This part joins a spray tip to the boom of a small vineyard sprayer. Above, it screws into a G1/4 port 12 mm deep with a flat face. Below, it takes a standard tip, colour-coded for its flow to ISO 10625 and with a 15 mm flange, on a 1.5 mm gasket, held by a cap with an M18 × 1.5 inside thread. Just behind the tip it must house an anti-drip valve cartridge, 10 mm across and 11.7 mm long. It passes 0.8 L/min of water with live soil cultures at 3 bar, and up to 4.8 bar if the pressure control fails. It hangs in the open among canes and is unscrewed by hand or spanner for cleaning. With four on each sprayer, 240 a year are needed.

Two coaxial threads and a stepped bore make this a lathe part. Acetal doesn't corrode, hardly swells in water and cuts clean threads, so it is turned from acetal rod. The rod must be black, as sunlight makes natural acetal brittle.

The upper end carries 7.5 mm of G1/4 thread and enters the port by 10 mm, short of its floor. A 22 mm collar stops on the port's face. It doesn't seal there: PTFE tape on the thread does, and is renewed whenever the body has been out. Two flats, 19 mm apart, are milled on the collar for a spanner.

The lower end has the M18 × 1.5 thread over 11 mm. From its face a 10.2 mm hole, 12 mm deep, takes the valve cartridge, and the ring of face left round it seats the gasket. A 6 mm bore carries the water on; at 0.8 L/min it moves at about 0.5 m/s, so little pressure is lost.

Both threads end in a relief groove. The thinnest wall, 2.5 mm, lies in the upper one. At 4.8 bar no wall sees much more than 1 MPa, so handling, not pressure, is what it must survive.

The model, in OpenSCAD:

```openscad
// Nozzle body.

$fn = 96;

eps = 0.01;

EDGE = 0.5;  // chamfer on the outer corners

WATER_D = 6;
G14 = 13.16;
TIP_SEAT = -19;
TIP_D = 18;
NECK_D = 15.5;
COLLAR_D = 22;
RELIEF_D = 11;
THREAD_EDGE = 0.4 * (G14 - RELIEF_D) / 2;  // the low shoulder of the thread is narrow
NOZZLE_FLATS = 19;
SEAT_DRILL_D = 10.2;
SEAT_DRILL_DEPTH = 12;

// Half section (r, z) of the turned piece, with its water bore.
module section() {
    polygon([
        // tip
        [WATER_D / 2, TIP_SEAT],
        [TIP_D / 2 - EDGE, TIP_SEAT],
        [TIP_D / 2, TIP_SEAT + EDGE],
        [TIP_D / 2, -8 - EDGE],
        [TIP_D / 2 - EDGE, -8],
        // neck
        [NECK_D / 2, -8],
        [NECK_D / 2, -5],
        // collar
        [COLLAR_D / 2 - EDGE, -5],
        [COLLAR_D / 2, -5 + EDGE],
        [COLLAR_D / 2, -EDGE],
        [COLLAR_D / 2 - EDGE, 0],
        // thread relief
        [RELIEF_D / 2, 0],
        [RELIEF_D / 2, 2.5],
        // thread
        [G14 / 2 - THREAD_EDGE, 2.5],
        [G14 / 2, 2.5 + THREAD_EDGE],
        [G14 / 2, 10 - EDGE],
        [G14 / 2 - EDGE, 10],
        // mouth of the bore
        [WATER_D / 2 + EDGE, 10],
        [WATER_D / 2, 10 - EDGE]
    ]);
}

// A drilled hole along +z from the origin, with its drill point.
module drill(d, depth) {
    r = d / 2;
    rotate_extrude()
        polygon([[0, -eps], [r, -eps], [r, depth], [0, depth + 0.6 * r]]);
}

difference() {
    rotate_extrude() section();

    // spanner flats
    for (side = [-1, 1])
        translate([0, side * (NOZZLE_FLATS + 10) / 2, 0])
            cube([30, 10, 12], center = true);

    translate([0, 0, TIP_SEAT])
        drill(SEAT_DRILL_D, SEAT_DRILL_DEPTH);
}
```
